- Trim round the back of a toy astronaut's helmet, from ear to ear. It hides two screws and has to come off for service, without a screw of its own.
- Datum: middle of the ear axis; x sideways, y aft, z up.
- Helmet: an oval shell, 61 wide at the ears and reaching y 33.7.
- Screw wells to cover: about 5 mm wide, at x ±18.5, z 0.
- Slots for holding on: four, at x ±8, each 4.5 wide, from z 6 to 7.95 above and the same below. Behind each, a catch faces forward at y 23.5.
- Ears: teardrops of radius 12.5, their tips ending at y 18.
- Load: a child's fingernails; taken off a few times in its life.
- Quantity: 60,000 a year.

A band that must hide screws has to hold itself, so it snaps on with four hooks. ABS, injection moulded, suits that and matches the white helmet.

The band follows the helmet's skin, 1.25 mm thick and about 16 mm high, and its ends are cut to the ears' outline with 0.15 mm of play.

Each hook is 1.1 mm thick at the root and about 10 mm long to its barb, which stands out 0.5 mm. To enter the slot it bends 0.53 mm. The strain is 1.5 x 1.1 x 0.53 / 10² = 0.9 per cent, which ABS takes repeatedly. The back of the barb slopes, 0.4 mm long for its 0.5 mm height, so a firm pull at one end releases it. A square back would lock the screws in.

The hooks widen towards the root. Their barbs point up and down past the band's edges, where the mould reaches them without a slide.

CAD program (CadQuery, mm):

```python
"""Helmet band. Clips over the helmet's two screws, and is prised off at one end."""

import math
import cadquery as cq

DRAFT, SHUT_OFF = 1.0, 3  # on walls, and where steel shuts on steel
PLAY = 0.15  # a side, between mouldings that nest
HEAD_HALF, HEAD_FRONT, HEAD_REAR, HEAD_CROWN, HEAD_CHIN = 30.5, 31.9, 33.7, 28, 31.5
HEAD_FULL, BROW_FULL, JAW_FULL, NAPE_FULL = 2.4, 2.7, 2.45, 2.3  # 2 is an ellipse, more is fuller
BAND_HALF, BAND_PROUD = 8, 1.3  # the band round the back
EAR_R = 12.5
EAR_TIP_R = 3.5
EAR_TIP_Y = 14.5
HOOK_X, HOOK_CATCH, HOOK_HALF = 8, 23.5, 1.4  # half width at the tip
HOOK_BARB, HOOK_RETURN = 0.5, 0.4  # height and length of the barb's back, which slopes so that the band pulls off
SIDES = (1, -1)


def sin(degrees):
    return math.sin(math.radians(degrees))


def cos(degrees):
    return math.cos(math.radians(degrees))


def tan(degrees):
    return math.tan(math.radians(degrees))


def rib(x, half_x, y, half_z, draft):
    """A drafted wall or pocket, centred on x. Its y range runs from tip to root; the half widths hold at the tip."""
    tip, root = y
    more = abs(root - tip) * tan(draft)
    return (
        cq.Workplane("XZ", origin=(x, tip, 0))
        .rect(2 * half_x, 2 * half_z)
        .workplane(offset=tip - root)
        .rect(2 * (half_x + more), 2 * (half_z + more))
        .loft(ruled=True)
    )


def squircle(angle, fullness):
    """A point of the unit superellipse."""
    reach = (abs(cos(angle)) ** fullness + abs(sin(angle)) ** fullness) ** (-1 / fullness)
    return reach * cos(angle), reach * sin(angle)


def closed_curve(points):
    edge = cq.Edge.makeSpline([cq.Vector(*p) for p in points], periodic=True, parameters=list(range(len(points) + 1)))
    return cq.Wire.assembleEdges([edge])


def helmet_skin(inset=0.0):
    sections = []
    for k in range(-8, 9):
        size, across = squircle(9.5 * k, HEAD_FULL)
        points = []
        for angle in (-90 + 11.25 * j for j in range(32)):
            front, upper = cos(angle) < 0, sin(angle) > 0
            u, v = squircle(angle, (BROW_FULL if upper else JAW_FULL) if front else NAPE_FULL)
            points.append((
                across * (HEAD_HALF - inset),
                u * size * ((HEAD_FRONT if front else HEAD_REAR) - inset),
                v * size * ((HEAD_CROWN if upper else HEAD_CHIN) - inset),
            ))
        sections.append(closed_curve(points))
    return cq.Workplane(obj=cq.Solid.makeLoft(sections))


def teardrop(r=EAR_R, tip_r=EAR_TIP_R, tip_y=EAR_TIP_Y, inset=0.0):
    """The ear's outline; its tip points aft."""
    r, tip_r = r - inset, tip_r - inset
    lean = math.degrees(math.asin((r - tip_r) / tip_y))
    big_y, big_z = r * sin(lean), r * cos(lean)
    small_y, small_z = tip_y + tip_r * sin(lean), tip_r * cos(lean)
    return (
        cq.Workplane("YZ")
        .moveTo(big_y, -big_z)
        .threePointArc((-r, 0), (big_y, big_z))
        .lineTo(small_y, small_z)
        .threePointArc((tip_y + tip_r, 0), (small_y, -small_z))
        .close()
    )


catch, edge = HOOK_CATCH - 0.1, BAND_HALF - 0.02
hook_widths = [rib(side * HOOK_X, HOOK_HALF, (HOOK_CATCH - 2.1, 34), 10, SHUT_OFF) for side in SIDES]
hooks = (
    cq.Workplane("YZ")
    .polyline([
        (33.1, edge - 1.25), (33.1, edge - 0.15), (catch, edge), (catch - HOOK_RETURN, edge + HOOK_BARB),
        (catch - 0.7, edge + HOOK_BARB), (catch - 1.9, edge - 0.2), (catch - 1.9, edge - 0.9),
    ])
    .close()
    .extrude(20, both=True)
    .mirror("XY", union=True)
    .intersect(hook_widths[0].union(hook_widths[1]))
)

band = (
    helmet_skin(-BAND_PROUD)
    .intersect(rib(0, 40, (36, 11), BAND_HALF - 0.2, DRAFT))
    .cut(helmet_skin(-0.05))
    .cut(teardrop(inset=-PLAY).extrude(40, both=True))
    .union(hooks)
)

result = band
```
